- The rear half of the cover over a flow controller's electronics. It keeps out dust and fingers.
- Datum: the middle of the cover in plan, on the deck below it; x along, y to the rear, z up.
- Front half: meets this part at y = 1.5. There its outline is 100 mm long with its top at z = 87.2 and 1 mm walls. The two are joined for good.
- Bracket inside: 97.4 mm long, rear face at y = 13.85, top at z = 83.7. The circuit board reaches z = 85.
- Cable connector: 39.2 × 12.5 mm, centred on x = y = 0, standing up through the top.
- Valve plug: 2.54 mm wide (y) and 7.62 mm high, through the wall at the -x end, centred at y = 4.98, z = 73.2.
- The valve block's face is at x = -51.
- Handling loads only; indoors. 1,500 a year.

This is a light shell with rounded edges, needed often enough to pay for a die, so it is drawn from 1 mm 3003 aluminium, which forms well. It is less than 15 mm deep, an easy draw, with 4 mm outside corners so that the sheet doesn't tear.

The rear wall's inside is at y = 15, 1.15 mm behind the bracket. The ends clear the bracket by 0.3 mm and the valve block by 1 mm, and the top clears the board by 1.2 mm. The lower edge stops 0.6 mm above the deck, so the cover never rocks on it.

The valve plug's window is pierced after drawing, so it keeps its shape. It is 3.34 by 8.42 mm, 0.4 mm larger than the plug all round. The top edge has a notch 40 mm long for the rear of the connector. The seam edge stops 0.05 mm short of y = 1.5, which leaves a fine gap for laser welding. Black paint finishes it.

The part in build123d (millimetres):

```python
"""Cover back."""

from build123d import *

M2_5 = (2.5, 0.45)
M3 = (3, 0.5)
M4 = (4, 0.7)
UNF_10 = (4.83, 0.794)
UNF_QUARTER = (6.35, 0.907)
CLEAR = {M2_5: 2.9, M3: 3.4, M4: 4.5, UNF_10: 5.2, UNF_QUARTER: 6.7}
COVER_L = 100
COVER_TOP = 87.2
COVER_GAP = 0.6
COVER_R = 4
COVER_W, COVER_T = 32, 1
COVER_SCREW_Y, COVER_SCREW_Z = -2.5, 79.5
SEAM_Y, WELD_GAP = 1.5, 0.1
D_L = 39.2
D_W = 12.5
WAY = 2.54
COIL_PLUG_Z = 73.2
WINDOW_PLAY = 0.8
BOARD_Y = D_W / 2
ZERO_Y, ZERO_Z, ZERO_D = -2.5, 45, 4


def cover_form(inset):
    """The cover's outside, or with an inset its inside."""
    with BuildPart() as form:
        with BuildSketch(Plane.XY.offset(COVER_GAP)):
            RectangleRounded(COVER_L - 2 * inset, COVER_W - 2 * inset, COVER_R - inset)
        extrude(amount=COVER_TOP - COVER_GAP - inset)
        fillet(form.edges().group_by(Axis.Z)[-1], COVER_R - inset - 0.1)
    return form.part


way = 1

outside, inside = cover_form(0), cover_form(COVER_T)
with BuildPart() as cover:
    add(outside)
    add(inside, mode=Mode.SUBTRACT)
    with BuildSketch(Plane.XY.offset(COVER_TOP)):
        RectangleRounded(D_L + WINDOW_PLAY, D_W + WINDOW_PLAY, 1)
    extrude(amount=-COVER_T, mode=Mode.SUBTRACT)
    with BuildSketch(Plane.YZ), Locations((BOARD_Y - WAY / 2, COIL_PLUG_Z)):
        RectangleRounded(WAY + WINDOW_PLAY, 3 * WAY + WINDOW_PLAY, 0.5)
    extrude(amount=-COVER_L, mode=Mode.SUBTRACT)
    with Locations(Plane.YZ.offset(COVER_L / 2)):
        with Locations((COVER_SCREW_Y, COVER_SCREW_Z)):
            Hole(CLEAR[M4] / 2)
        with Locations((ZERO_Y, ZERO_Z)):
            Hole(ZERO_D / 2, COVER_R)
    split(bisect_by=Plane((0, SEAM_Y + way * WELD_GAP / 2, 0), z_dir=(0, way, 0)))

result = cover.part
```
